An artificial arm hangs from a stiff plastic band round the wearer's upper arm, and this part lies between band and skin. The band is 24 mm wide and 80 mm across inside, and runs through 328°, with a gap that a buckle draws together; the arm inside measures 70 to 75 mm. Three flat metal heads stand inward from the band, two of them 7 mm across and 1 mm high, the third 14 mm across and 1.4 mm high, and none may be felt in daily wear. A heavy bag in the hand, with the arm hanging, can pull the band down along the arm with 441 N for a moment. It is worn all day against sweat, and ten are needed a year.

The band is hard and has metal heads inside, so the liner must be soft and deeper than the highest of them. I choose closed-cell EVA foam 3 mm thick, in a grade made for skin, because it doesn't soak up sweat. It has two layers of 1.5 mm, glued together: the outer one has holes for the heads, and the inner one covers them. The inside comes to 74 mm, within the range of the arm.

The 441 N runs along the arm, so it shears the foam. The inside has 37 × 5.65 × 24 = 5020 mm², which makes 0.09 MPa. The holes take 280 mm² from the outer layer, which leaves 38.5 × 5.65 × 24 − 280 = 4940 mm² between the layers, still 0.09 MPa. EVA foam and a contact adhesive bear several times that. If the band tips and the whole pull comes across it, the pressure is about 441 / (74 × 24) = 0.25 MPa. Soft foam will flatten under that, which is acceptable for a moment but not for comfort over hours.

The liner is two strips, cut flat by laser, then rolled hot and glued together over a form so that it lies in the band without creases. It has the band's full 24 mm width, so no bare plastic edge faces the skin along the sides. It spans 324°, which ends it 1.4 mm short of the band at each end of the gap. The inner layer has no holes: it runs over all three heads, and adhesive holds the liner in the band.

The holes are there so that no head is felt. To lie flush over the 14 mm head, a plain strip would have to be squeezed from 3 to 1.6 mm, by 47%, and a band worn all day can't press that hard. The foam would stand up to 1.4 mm proud there, and up to 1 mm over the small heads. So the outer layer has a 15 mm hole for the large head and 8 mm holes for the two small ones. It is 1.5 mm thick, 0.1 mm more than the highest head, so the inner layer runs smoothly over all three.

The part in CadQuery (millimetres):

```python
"""Cuff liner."""

import math

import cadquery as cq

CUFF_R = 40
BAND_W = 24
LINER_T = 3
LAYER_T = LINER_T / 2  # two layers, glued together
LINER_ENDS = (66, 390)
HEAD_HOLES = [(270, 15), (348, 8), (125, 8)]  # angle and diameter: room for the band's metal heads


def around(angle, r):
    """A point (y, z) round the x axis: 0 degrees is the near side, 90 the top."""
    a = math.radians(angle)
    return (-r * math.cos(a), r * math.sin(a))


def sector(r0, r1, a0, a1):
    """Part of a ring across the x axis."""
    inner, outer = ([around(a, r) for a in (a0, (a0 + a1) / 2, a1)] for r in (r0, r1))
    return (
        cq.Workplane("YZ")
        .moveTo(*inner[0])
        .threePointArc(inner[1], inner[2])
        .lineTo(*outer[2])
        .threePointArc(outer[1], outer[0])
        .close()
    )


liner = sector(CUFF_R - LAYER_T, CUFF_R, *LINER_ENDS).extrude(BAND_W / 2, both=True)  # outer layer
for angle, d in HEAD_HOLES:
    hole = (
        cq.Workplane("XY", origin=(0, 0, CUFF_R))
        .circle(d / 2)
        .extrude(3, both=True)
        .rotate((0, 0, 0), (1, 0, 0), 90 - angle)
    )
    liner = liner.cut(hole)
liner = liner.union(
    sector(CUFF_R - LINER_T, CUFF_R - LAYER_T, *LINER_ENDS).extrude(BAND_W / 2, both=True)
)  # inner layer, which covers the heads

result = liner
```
